Rubber tracks stretch, and on our mower they are tensioned by pushing each end wheel's axle outward along its beam. An M10 stud runs from the axle parallel to the beam's flat steel cheek, its axis 16 mm off the cheek's face. Your part stands on that face and gives the stud something to push against, in either direction, through a nut on each side of it.

Use the point on the cheek under the stud's axis as the datum. The cheek is flat for 30 mm below and above it. Outward there is 33 mm before the track's edge. Reckon with 1,260 N along the stud. The stud can tilt slightly while the axle is being set. Mud, water and stones are normal. Each machine has eight of these, 4,000 a year in all.

The stud's 1,260 N acts 16 mm above the foot, so the part is a short bracket in bending. At the foot it is 32 mm wide and 6 mm thick: 1,260 × 16 / (32 × 6² / 6) = 105 MPa, under half the yield of S235.

Laser-cutting gives the whole shape, and the foot is welded to the cheek. The lug stands 31 mm high, 2 mm inside the track's edge. The 11 mm hole leaves the M10 stud 1 mm of play, so it can tilt a little while the axle is set. Above the hole 9.5 mm of metal is left.

The two outer corners are rounded to 8 mm so that they don't catch brush. Both faces are flat plate, which is what the nuts need, and the lug is symmetrical, so it can't be welded on the wrong way round.

The model, in CadQuery:

```python
"""Adjuster lug."""

import cadquery as cq

CLEAR = {3: 3.4, 4: 4.5, 5: 5.5, 6: 6.6, 8: 9, 10: 11, 12: 13}  # clearance holes by thread
HEAVY = 6
YOKE_WIDTH = 32
STUD_OFFSET = 16

lug = (
    cq.Workplane("XY")
    .box(YOKE_WIDTH, 2 * STUD_OFFSET - 1, HEAVY, centered=(True, False, False))
    .edges("|Z and <Y")
    .fillet(1)
    .edges("|Z and >Y")
    .fillet(8)
    .faces(">Z")
    .workplane(origin=(0, STUD_OFFSET, 0))
    .hole(CLEAR[10])
)

result = lug
```
